- Carries one side of a drone's camera ball, opposite the tilt motor. It stands still while the ball turns.
- Datum: distances from the ball's centre along the tilt axis.
- Bearing 6802 (15 × 24 × 5 mm) in the ball, from 28.9 to 33.9 mm; only its inner ring, 17.9 mm outside, may be touched.
- Nylon yoke: a 17.3 mm bore ending in a flat 29 mm boss face at 39.4 mm. Round the bore, on a 23 mm circle, that face has three pilot holes for 2.2 mm tapping screws. The axle goes in from that side.
- A stop screw's head begins 16.9 mm from the axis; a cover closes the space at 48.4 mm.
- Three 1.2 mm leads pass along the axis and twist through 140°.
- Load: half of a 0.2 kg ball at 3 g, about 3 N. The axle must run true with the motor.
- 100 a year.

With 3 N of load, strength decides nothing here; alignment and room for the leads do. I turn the axle from aluminium 6061, with journal, shoulder and bore cut in one chucking so that they share an axis.

The journal is 14.97 mm in diameter and 5 mm long, a slip fit that is bonded into the bearing. The 17 mm shoulder touches the inner ring only. It stands 5.5 mm beyond the flange, exactly the distance from boss face to bearing.

In the yoke's 17.3 mm bore the body has 0.15 mm of play all round. Its 28 mm flange is fixed by three 2.2 mm screws through 2.4 mm holes, which leave 0.1 mm all round. The axle can therefore settle by up to 0.1 mm, in line with the motor, before they are tightened. The flange is 2 mm thick and stays clear of the stop screw.

An 11 mm bore gives the three leads space to twist, and leaves a 2 mm wall under the bearing. Both its mouths are chamfered by 0.5 mm to spare their insulation. The inner one needs it as much as the outer: there the leads pass into the turning ball, and a sharp edge can chafe them.

The part in CadQuery (millimetres):

```python
"""Idler axle. Hollow, for the ball's three leads. z = 0 is the flange's outer face, 41.4 mm from the ball's centre, and z runs toward that centre."""

import cadquery as cq

BAND_X = 34.4
BALL_GAP = 0.5
HOUSING_TOP = 3
WEB_X = BAND_X + BALL_GAP
IDLER, JOURNAL_D = (15, 24, 5), 14.97  # bearing 6802, bonded on its journal, and into the ball in line with the tilt motor
SENSOR_BOARD_LIFT = 1.5
AXLE_D, AXLE_BORE, AXLE_FLANGE_D, AXLE_FLANGE_T, AXLE_PCD = 17, 11, 28, 2, 23

BOSS_X = WEB_X + HOUSING_TOP + SENSOR_BOARD_LIFT  # from the ball's centre to the yoke's boss face
BEARING_X = -BAND_X + 0.5  # the outer side of the idler bearing
AXLE_SHOULDER = AXLE_FLANGE_T + BOSS_X + BEARING_X
AXLE_L = AXLE_SHOULDER + IDLER[2]
AXLE_PROFILE = [(AXLE_BORE / 2 + 0.5, 0), (AXLE_FLANGE_D / 2, 0), (AXLE_FLANGE_D / 2, AXLE_FLANGE_T), (AXLE_D / 2, AXLE_FLANGE_T), (AXLE_D / 2, AXLE_SHOULDER), (JOURNAL_D / 2, AXLE_SHOULDER),
                (JOURNAL_D / 2, AXLE_L - 0.4), (JOURNAL_D / 2 - 0.4, AXLE_L), (AXLE_BORE / 2 + 0.5, AXLE_L), (AXLE_BORE / 2, AXLE_L - 0.5), (AXLE_BORE / 2, 0.5)]

axle = (
    cq.Workplane("XZ")
    .polyline(AXLE_PROFILE)
    .close()
    .revolve(360, (0, 0, 0), (0, 1, 0))
    .copyWorkplane(cq.Workplane("XY"))
    .polarArray(AXLE_PCD / 2, -90, 360, 3)
    .circle(2.4 / 2)
    .cutBlind(AXLE_FLANGE_T)
)

result = axle
```
